- Silences scissors as they shut: the soft face between two aluminium finger rings.
- Datum: top of the collar on the brass stud that carries it, mm.
- The stud: collar 4.2 across; then a neck 2.6 across up to 0.6; then a knob 3.0 across up to 1.8, its top edge rounded by 0.8.
- The opposite ring arrives at 2.6 with the blades shut. The stud's thread can correct this by 0.4.
- Struck with 5 to 10 N at every snip, all day; 30 N now and then, without the metal coming through.
- The fitter grips it to turn the stud, so it must not slip or come off.
- Skin oil, hair products, disinfectant.
- 20,000 a year.

Silicone stays soft and stands skin oil and disinfectant. I mould it directly over the primed stud, because a separate cap pushed on could turn or come off when the fitter grips it. The neck gives an undercut of 0.2 mm all round that locks it on.

The height follows from the ring, 2.6 mm above the collar, and leaves 0.8 mm of silicone over the knob. The diameter is 4.3 mm, just over the collar, so the mould can part there. That leaves 0.65 mm round the knob.

The top edge is rounded by 1.7 mm, which makes a dome. A light snip meets a small soft patch, and a hard squeeze spreads over more of it. Even over the full 14.5 mm², 30 N is 2 MPa, and it will be higher at the centre, so wear there needs testing.

CAD program (FreeCAD, mm):

```python
"""Bumper cap."""

import FreeCAD as App
import Part
from FreeCAD import Vector

NECK_D, NECK_L, KNOB_D, KNOB_L, KNOB_R = 2.6, 0.6, 3, 1.2, 0.8  # the smooth knob that the cap is moulded over
CAP_D, CAP_H, CAP_R = 4.3, 2.6, 1.7


def round_top(solid, radius):
    top = max(solid.Faces, key=lambda f: f.CenterOfMass.z)
    return solid.makeFillet(radius, top.Edges)


neck = Part.makeCylinder(NECK_D / 2, NECK_L)
knob = round_top(Part.makeCylinder(KNOB_D / 2, KNOB_L, Vector(0, 0, NECK_L)), KNOB_R)

cap = round_top(Part.makeCylinder(CAP_D / 2, CAP_H), CAP_R)
cap = cap.cut(knob.fuse(neck)).removeSplitter()

result = cap
Part.show(result)
```
